Close the front of a quadcopter's electronics bay against spray and dust, while letting air and the camera's cables through. Datum: rotor centre, x sideways, y aft, z up from the floor's top face, mm. The floor ends at y −110, where it is 81 wide. The deck's underside is at z 30; its edge runs from x ±41.5 at y −105 to ±29 at y −170.5. M3 screws come down through the deck at (±34.5, −119) and (±28, −105). At each side an arm bracket, 24 wide, ends 41 inboard of its pivot at (±73.5, −111), its arm pointing 35° forward of the x axis.

The camera unit hangs under the deck on a plate at z 16 to 18, 50 wide, from y −165 to −119, and must float 3 mm clear all round. Its arm swings out below z 6.5. Two cables reach it from the bay near x ±9, z 14. Loads are small. We build 200 a year.

The shape is a thin wall with a step in it, and 200 a year don't pay for a mould. I print it in PA12 powder, which needs no supports under the hanging bosses, and paint it.

The wall is 1.4 mm thick and follows the deck's edge, ending 0.2 mm from each bracket. Ahead of y −110 it is only a skirt from z 15.5 up, so the camera's arm turns freely beneath it.

A bulkhead at y −110 closes the bay. Its opening is 38 mm wide and 12.5 mm high, for both cables and for cooling air. It starts 3 mm above the floor, so that water driven at the floor's front edge meets a sill.

Four bosses, 7.6 mm across and 9 mm high, hang from the top edge and merge with skirt or bulkhead. Each has a 4 mm hole, 7 mm deep, for a melted-in M3 insert 5 mm long. By themselves, the two at y −105 sink only 0.2 mm into the bulkhead and would hang by a strip 2.4 mm wide, which can crack as the screw is driven. So a web 5.6 mm wide and 9 mm high joins each to the bulkhead, clear of the hole.

CAD program (CadQuery, mm):

```python
"""Nose fairing. It stands on the floor's top face at z = 0; BAY_Z, SKIRT_Z and PIVOT_Z are heights above the ground."""

import math
import cadquery as cq

BAY_Z, BAY = 94.5, 30  # floor and height of the room between the plates
BODY_HALF, END_HALF, END_R = 41.5, 29, 6
NOSE_Y, CHIN_Y = -170.5, -110  # the lower plate stops at the chin
EAR_HALF, EAR_TIP, EAR_R = 13.5, -13, 4  # along the arm, from its pivot
CANOPY_SCREWS = [(s * 34.5, -119) for s in (1, -1)]
FAIRING_SCREWS = [(s * 28, -105) for s in (1, -1)]
PIVOT_X, PIVOT_Y = 73.5, 111
SWEEP = 35
BRACKET_HALF = 12
BRACKET_BACK = -41
FAIRING_WALL = 1.4
SKIRT_Z = 110
CHIN_HALF = 19
CHIN_SILL = 3
BOSS_D = 7.6
BOSS_HIGH = 9
INSERT_D = 4
INSERT_HOLE = 7


def both_sides(corners):
    return [*corners, *[(-x, y) for x, y in reversed(corners)]]


def on_ear(x, y):
    """A point of the front ear at +x, given along and across its arm."""
    c, s = math.cos(math.radians(SWEEP)), math.sin(math.radians(SWEEP))
    return PIVOT_X + x * c - y * s, -(PIVOT_Y + x * s + y * c)


def ear_root(y):
    """Where the ear's edge at y meets the body's side."""
    return (BODY_HALF - on_ear(0, y)[0]) / math.cos(math.radians(SWEEP))


SHOULDER_Y = on_ear(ear_root(EAR_HALF), EAR_HALF)[1]
CHIN_X = BODY_HALF - (BODY_HALF - END_HALF) * (CHIN_Y - SHOULDER_Y) / (NOSE_Y - SHOULDER_Y)


def fairing_wall(outline, keep):
    """The stretch of the wall round the bay that lies inside the polygon keep."""
    return (
        cq.Workplane("XY")
        .polyline(outline).close().extrude(BAY)
        .edges("|Z").filter(lambda edge: abs(edge.Center().y - SHOULDER_Y) < 0.1).fillet(EAR_R / 2)
        .edges("|Z and <Y").fillet(END_R)
        .faces("|Z").shell(-FAIRING_WALL)
        .intersect(cq.Workplane("XY").polyline(keep).close().extrude(BAY))
    )


def end_keep(far):
    """All that lies beyond the two hinge brackets at the front end of the body."""
    edge = BRACKET_HALF + 0.2
    return both_sides([
        (BODY_HALF + 0.5, far),
        (BODY_HALF + 0.5, on_ear(ear_root(edge), edge)[1] - 0.4),
        on_ear(BRACKET_BACK, edge),
    ])


skirt, bosses = SKIRT_Z - BAY_Z, CANOPY_SCREWS + FAIRING_SCREWS
outline = both_sides([
    (END_HALF, NOSE_Y),
    (BODY_HALF, SHOULDER_Y),
    on_ear(EAR_TIP, EAR_HALF),
    on_ear(EAR_TIP, -EAR_HALF),
])
fairing = fairing_wall(outline, end_keep(NOSE_Y - 1))

# the chin's bulkhead; its opening takes in air and the gimbal's leads, and the sill keeps water off the floor
fairing = (
    fairing
    .cut(
        cq.Workplane("XY", origin=(0, CHIN_Y + NOSE_Y, 0))
        .box(3 * BODY_HALF, -NOSE_Y, skirt, centered=(True, False, False))
    )
    .union(
        cq.Workplane("XY", origin=(0, CHIN_Y, 0))
        .box(2 * CHIN_X - FAIRING_WALL, FAIRING_WALL, BAY, centered=(True, False, False))
    )
    .cut(
        cq.Workplane("XY", origin=(0, CHIN_Y, CHIN_SILL))
        .box(2 * CHIN_HALF, 4 * FAIRING_WALL, skirt - CHIN_SILL, centered=(True, True, False))
    )
    .edges("|Z")
    .filter(lambda edge: math.hypot(abs(edge.Center().x) - CHIN_X, edge.Center().y - CHIN_Y) < 0.1)
    .fillet(FAIRING_WALL - 0.2)
)

top = cq.Workplane("XY", origin=(0, 0, BAY))
fairing = fairing.union(top.pushPoints(bosses).circle(BOSS_D / 2).extrude(-BOSS_HIGH))

# webs tie the rear bosses to the bulkhead, which they barely touch
web = FAIRING_SCREWS[0][1] - CHIN_Y - FAIRING_WALL / 2
fairing = fairing.union(
    top.pushPoints([(x, y - web / 2) for x, y in FAIRING_SCREWS]).rect(BOSS_D - 2, web).extrude(-BOSS_HIGH)
)
fairing = fairing.cut(top.pushPoints(bosses).circle(INSERT_D / 2).extrude(-INSERT_HOLE))

result = fairing
```
